- Purpose: centre a disc on a spindle motor, hold it while the player is tilted or carried, and let it go to a pull by hand.
- Disc: 15 mm hole, 1.2 mm thick. Datum z = 0 is the face it rests on.
- Motor shaft: 2.0 mm, tip at z = 1.2; the motor's boss ends at z = -6.9.
- A fixed cover lies under it, top at z = -1.8, with a 7 mm hole round the shaft.
- The door above may come down to z = 3.6.
- Dry, indoors and in cars; opened and closed thousands of times.
- Yearly need: 100,000.

Holding the disc without a clamp in the door calls for catches in the hub itself. Acetal suits them: it springs well and slides on the disc. The whole turntable is one moulding.

The hub is 14.9 mm across, 0.05 mm a side inside the hole, on a 28 mm platter that runs 0.6 mm above the cover. Three curved fingers, up to 1.1 mm thick, are cut free from the hub's skin. Each carries a nib that stands 0.55 mm outside the hole's edge. With about 9 mm from root to nib, passing the disc strains a finger by 1.5 × 1.1 × 0.55 / 9.1² = 1.1% and takes about 1.7 N sideways at each finger. With friction of 0.2, pushing the disc down over the three nibs' sloping tops takes about 3 × 1.7 × 1.3 = 6.6 N, and pulling it off against their 45° undersides about 3 × 1.7 × 1.5 = 7.7 N, which a hand does easily.

The nib's lower side is a 45° ramp. At the disc's top edge it would stand 0.25 mm outside the hole, so the finger stays bent and keeps pressing the disc down and to the middle. Openings in the platter under the fingers let the mould form the nibs' undersides.

A 1.95 mm bore presses onto the shaft, with a cone to start it.

The part in FreeCAD (millimetres):

```python
"""Turntable. The face that the disc rests on, the brief's z = 0, lies here at z = 22.2 (DISC_Z)."""

from math import radians, tan

import FreeCAD as App
import Part
from FreeCAD import Vector

MOTOR_SHAFT = 2
SPINDLE_TIP = 23.4
PLATTER_D, DISC_Z, DISC_T, HUB_D, FINGERS = 28, 22.2, 1.2, 14.9, (20, 140, 260)  # for a disc's 15 mm hole
HUB_SLOT, NIB_R, NIB_Z, NIB_ARC = 5.2, HUB_D / 2 + 0.6, DISC_Z + DISC_T + 0.3, (68, 15)
SEAM = 350  # in the open slot at a finger's tip, so that no hub face is split


def turned(points, start=SEAM, arc=360):
    """Revolves a profile of (radius, z) about z."""
    outline = Part.makePolygon([Vector(x, 0, z) for x, z in points + points[:1]])
    solid = Part.Face(outline).revolve(Vector(0, 0, 0), Vector(0, 0, 1), arc)
    return solid.rotated(Vector(0, 0, 0), Vector(0, 0, 1), start)


def sectors(inner, outer, start, arc, z0, z1):
    """Three alike, at the hub's spring fingers."""
    section = [(inner, z0), (outer, z0), (outer, z1), (inner, z1)]
    return Part.makeCompound([turned(section, a + start, arc) for a in FINGERS])


r, top, held = HUB_D / 2, DISC_Z + 2.8, DISC_Z + DISC_T

# their ramps press on the rim of the disc's hole
catches = turned([(r - 0.3, held - 0.6), (NIB_R, NIB_Z), (r - 0.45, top - 0.1)]).common(
    sectors(1, 2 * r, *NIB_ARC, DISC_Z, top)
)

shaft_hole = Part.makeCylinder((MOTOR_SHAFT - 0.05) / 2, SPINDLE_TIP - (DISC_Z - 5), Vector(0, 0, DISC_Z - 5))
lead_in_r = (MOTOR_SHAFT + 0.4) / 2
lead_in = Part.makeCone(lead_in_r, lead_in_r - 0.5 * tan(radians(30)), 0.5, Vector(0, 0, DISC_Z - 4.6))

table = (
    turned([(0, top), (r - 0.5, top), (r, top - 0.6), (r, DISC_Z), (PLATTER_D / 2, DISC_Z), (PLATTER_D / 2, DISC_Z - 1.2), (r - 1, DISC_Z - 1.2),
            (r - 1.05, top - 1.2), (2.2, top - 1.2), (2.1, DISC_Z - 4.6), (0, DISC_Z - 4.6)])
    .cut(shaft_hole)
    .cut(lead_in)
    .cut(sectors(HUB_SLOT, r - 1.1, 0, 95, DISC_Z - 2, top))
    .cut(sectors(HUB_SLOT, r + 1.8, 0, 95, DISC_Z - 2, DISC_Z))
    .cut(sectors(HUB_SLOT, r + 1.8, 85, 10, DISC_Z, top))
    .fuse(catches)
    .removeSplitter()
)

result = table
Part.show(result)
```
